Eighteen thin silicone hoses run forward through the head of a drinks machine and must stay in order under a second layer of hoses, which slide when a bottle is changed. Design what holds them.

Datum: x = 0 middle, y = 0 rear edge of the head's floor, z = 0 top of that floor; mm.

- Thin hoses: 6 outside, level, front to back, in six columns at x = -100.5, -63.5, -26.5, 10.5, 47.5 and 84.5; in each column at z = 5.5, 14 and 21.
- Sliding hoses: 9 outside, their undersides at z = 25.5; they may rest on this part.
- The floor is 234 wide between side walls. M3 screws that hold the head pass through it at (±112, -5) and may hold this part too; they can take 2 mm more.
- Another section begins at y = 0.
- Hoses go in and out by hand at the bench.
- 50 a year.

Threading 18 hoses through closed holes would be slow, so each column gets one slot open at the top, and its three hoses are pressed in one after another. The slot is 4.5 wide, narrower than the 6 mm hose, and widens to round seats of 6.4 at the three levels. The soft hose squeezes past the neck and then stays put without being pinched.

The upright plate is 3 mm thick and ends at z = 25.3, just under the sliding hoses, so it carries them if they sag.

A foot 2 mm thick and 10 deep runs along the floor and goes under two of the head's own screws, which saves separate ones. Those are 224 apart, so their holes are slots, 3.4 x 4, to allow for shrinkage between the two prints. I print it in PETG on its rear face: the slots are then plain outlines in each layer.

The part in build123d (millimetres):

```python
"""Hose comb. Each slot holds the three thin (delivery) hoses of a column, pressed in from above; its top carries the sliding (suction) hoses if they sag.
The brief's y = 0, the rear edge of the head's floor, is y = 111 here, and its z = 0, the top of that floor, is z = 3"""

from build123d import *

WIDTH = 240
HALF = WIDTH / 2
WALL = 3
INNER = HALF - WALL
PLAY = 0.3  # between prints that slide into each other
SPLIT = 111  # front sections meet rear sections, so that each fits the bed
FOOT_H = 5
PLINTH_H, BODY_H, HEAD_H = 36, 201, 96
DECK = FOOT_H + PLINTH_H
ROOF = DECK + BODY_H
TOP = ROOF + HEAD_H
POST = 10
POST_X = INNER - POST / 2
FLANGE = 5  # under an M3x10 screw
CLEAR_D = 3.4
SCREW_TRAVEL = 0.6
BARB_X = 8
BARB_Y = 13.5
PUMP_PITCH_X, PUMP_PITCH_Z, MIDDLE_ROW = 37, 52, DECK + BODY_H / 2
RACK_Y = SPLIT + FLANGE
PUMP_Y = RACK_Y + FLANGE
ROWS = [MIDDLE_ROW + k * PUMP_PITCH_Z for k in (1, 0, -1)]
LINES = [(side, column, row) for side in (-1, 1) for column in range(3) for row in range(3)]  # columns from the middle, rows from the top
HOSE_D = 9
THIN_D = 6
DELIVERY_LEVELS = [ROOF + 8.5, ROOF + 17, ROOF + 24]
LOOP_LOW = ROOF + 33
UP = (Align.CENTER, Align.CENTER, Align.MIN)


def facing_up(x, y, z):
    return Pos(x, y, z)


def facing_rear(x, y, z):
    return Plane((x, y, z), x_dir=(-1, 0, 0), z_dir=(0, 1, 0)).location


def both_sides(facing, x, spots):
    return [facing(s * x, y, z) for s in (-1, 1) for y, z in spots]


def within(piece_at, places):
    return [piece_at.inverse() * p for p in places]


PLINTH_AT, BODY_AT, HEAD_AT, POD_AT = (Pos(0, 0, z) for z in (FOOT_H, DECK, ROOF, TOP))
PUMPS_AT = [facing_rear(side * (column + 0.5) * PUMP_PITCH_X, PUMP_Y, ROWS[row]) for side, column, row in LINES]
REAR_POST = SPLIT - POST / 2
COMB_FIX = both_sides(facing_up, POST_X, [(REAR_POST, ROOF)])


def block(x0, x1, y0, y1, z0, z1, mode=Mode.ADD):
    with Locations(((x0 + x1) / 2, (y0 + y1) / 2, min(z0, z1))):
        Box(abs(x1 - x0), abs(y1 - y0), abs(z1 - z0), align=UP, mode=mode)


def slots(places, d, depth, travel=SCREW_TRAVEL, taper=0):
    """Each points to the middle of the pattern, so two prints that have shrunk unequally still go together."""
    middle = sum((p.position for p in places), Vector()) / len(places)
    for place in places:
        with BuildSketch(Plane(place.position, x_dir=middle - place.position, z_dir=place.z_axis.direction)) as slot:
            SlotCenterToCenter(travel, d)
        extrude(slot.sketch, depth, taper=taper, mode=Mode.SUBTRACT)


def screw_slots(places, thickness):
    slots(places, CLEAR_D, thickness)


def port(line, inlet):
    """x and z of a pump's barb; every pump draws on the right and delivers on the left."""
    at = PUMPS_AT[line].position
    return at.X + (BARB_X if inlet else -BARB_X), at.Z + BARB_Y


top = LOOP_LOW - ROOF - HOSE_D / 2 - 0.2
lanes = [port(line, False)[0] for line in range(0, len(LINES), 3)]
seats = [level - ROOF for level in DELIVERY_LEVELS]
with BuildPart() as comb:
    block(PLAY - INNER, INNER - PLAY, SPLIT - POST, SPLIT, WALL, FLANGE)
    block(POST - INNER, INNER - POST, SPLIT - WALL, SPLIT, WALL, top)
    with BuildSketch(Plane.XZ.offset(-SPLIT)):
        with Locations(*[(x, z) for x in lanes for z in seats]):
            Circle(THIN_D / 2 + 0.2)
        with Locations(*[(x, seats[0]) for x in lanes]):
            Rectangle(THIN_D - 1.5, top, align=(Align.CENTER, Align.MIN))
    extrude(amount=WALL, dir=(0, -1, 0), mode=Mode.SUBTRACT)
    screw_slots(within(HEAD_AT, COMB_FIX), FLANGE)

result = comb.part
```
